At the back of a truck's cabinet, each of the two upright frame posts needs a foot that carries it on a pillar of the chassis. The pillar is 16 mm thick with an M6 thread, and its axis is 16.5 mm inward from the post's inner face; its top is level with the post's lower end. The post is 20 mm deep, and the pillar stands in the middle of that depth. Technicians reach into the equipment bays beside the foot, so it should take as little of the opening as it can. The post brings down about 200 N. The yearly need is 200.

A full cross rail would run into the chassis's bulkhead, which stands between the two posts at this height, and a rail along the side would bar the bay, so the foot is only a short piece of tube welded to the post's inner face. S235 tube of 20 x 20 x 3 mm matches the post's depth. A length of 32 mm puts the pillar's screw near its middle and leaves room for a push-in plug in the open end.

The screw's head passes an 11 mm hole in the upper wall and bears on the lower wall, round a 7.5 mm hole. The clamping force therefore goes straight into the pillar and does not crush the tube. The 7.5 mm hole leaves the M6 screw 0.75 mm of play each way, which also lets the frame settle on its pillars after welding. With the post's middle 36.5 mm from the pillar, 200 N gives 7 N m, or about 16 N/mm² through the holes.

The part in FreeCAD (millimetres):

```python
"""Foot stub. The foot of a rear post. No rail runs along the sides down here, so that the bays stand open.
x runs inward from the post's inner face; z = 0 is the tube's middle, 10 above the post's lower end and the pillar's top."""

import FreeCAD as App
import Part
from FreeCAD import Vector

ROOMY = {5: 6.5, 6: 7.5}  # for screws that go into a weldment
COUNTERBORE = {6: 11}
SEAM_X = 421.5
TUBE_WIDE, TUBE, TUBE_WALL, TUBE_CORNER = 40, 20, 3, 4
CAGE_FOOT_X = 385
FOOT_STUB = 32


def rounded_bar(width, height, corner, length):
    bar = Part.makeBox(length, width, height, Vector(0, -width / 2, -height / 2))
    return bar.makeFillet(corner, [e for e in bar.Edges if e.BoundBox.XLength > length / 2])


def tube(width, height, length):
    outer = rounded_bar(width, height, TUBE_CORNER, length)
    inner = rounded_bar(width - 2 * TUBE_WALL, height - 2 * TUBE_WALL, TUBE_CORNER - TUBE_WALL, length)
    return outer.cut(inner)


stub = tube(TUBE, TUBE, FOOT_STUB)
hole_x = SEAM_X - TUBE_WIDE / 2 - CAGE_FOOT_X
stub = stub.cut(Part.makeCylinder(ROOMY[6] / 2, 2 * TUBE, Vector(hole_x, 0, -TUBE)))
stub = stub.cut(Part.makeCylinder(COUNTERBORE[6] / 2, TUBE, Vector(hole_x, 0, 0)))

result = stub
Part.show(result)
```
